Small tendon pulleys in a prosthetic hand each need an axle that stands on one end.
- Seats: Ø2.00 holes in aluminium, at least 1.8 mm deep. Some are blind, some go through and must stay flush behind.
- Pulley: bronze, Ø5 outside, bore 2.47 mm, 1.5 mm wide. It lies just above the seat's face, must turn freely and must not come off.
- Load: 120 N across the pulley's middle, from a tendon that moves at about 6 mm/s.
- The axle is put in from above through the pulley, in one push, and must not work loose.
- One kind for all seats: 350 a year.

At 350 a year one stepped pin, turned complete from cold-drawn stainless 303 bar, does for every seat.

The spigot is 2.03 mm in diameter, a press fit in the 2 mm holes, and 1.7 mm long, so it ends 0.1 mm short of the back of the thinnest seat. Its end has a lead to start it straight.

The journal steps up to 2.4 mm. That leaves 0.07 mm for the pulley to turn, and the step seats on the aluminium, so the depth sets itself. The journal is 1.7 mm long for a 1.5 mm pulley, and a 3.6 mm head closes it off with 0.2 mm of end play.

With 120 N acting 0.85 mm above the seat, the spigot bends under 120 × 0.85 = 102 N mm. On its section of 0.82 mm³ that is about 125 MPa.

CAD program (CadQuery, mm):

```python
"""Pivot pin."""

import cadquery as cq

PIVOT_HEAD = (3.6, 0.6)
PIVOT_D = 2.4
PIVOT_L = 1.7
PIVOT_SPIGOT = 2.03


def pivot_profile(spigot=PIVOT_SPIGOT, seat=PIVOT_L):
    (head, high), r = PIVOT_HEAD, spigot / 2
    return [
        (0, -seat),
        (r - 0.15, -seat),
        (r, 0.25 - seat),
        (r, 0),
        (PIVOT_D / 2, 0),
        (PIVOT_D / 2, PIVOT_L),
        (head / 2, PIVOT_L),
        (head / 2, PIVOT_L + high),
        (0, PIVOT_L + high),
    ]


profile = pivot_profile()

result = cq.Workplane("XZ").polyline(profile).close().revolve(360, (0, 0, 0), (0, 1, 0))
```
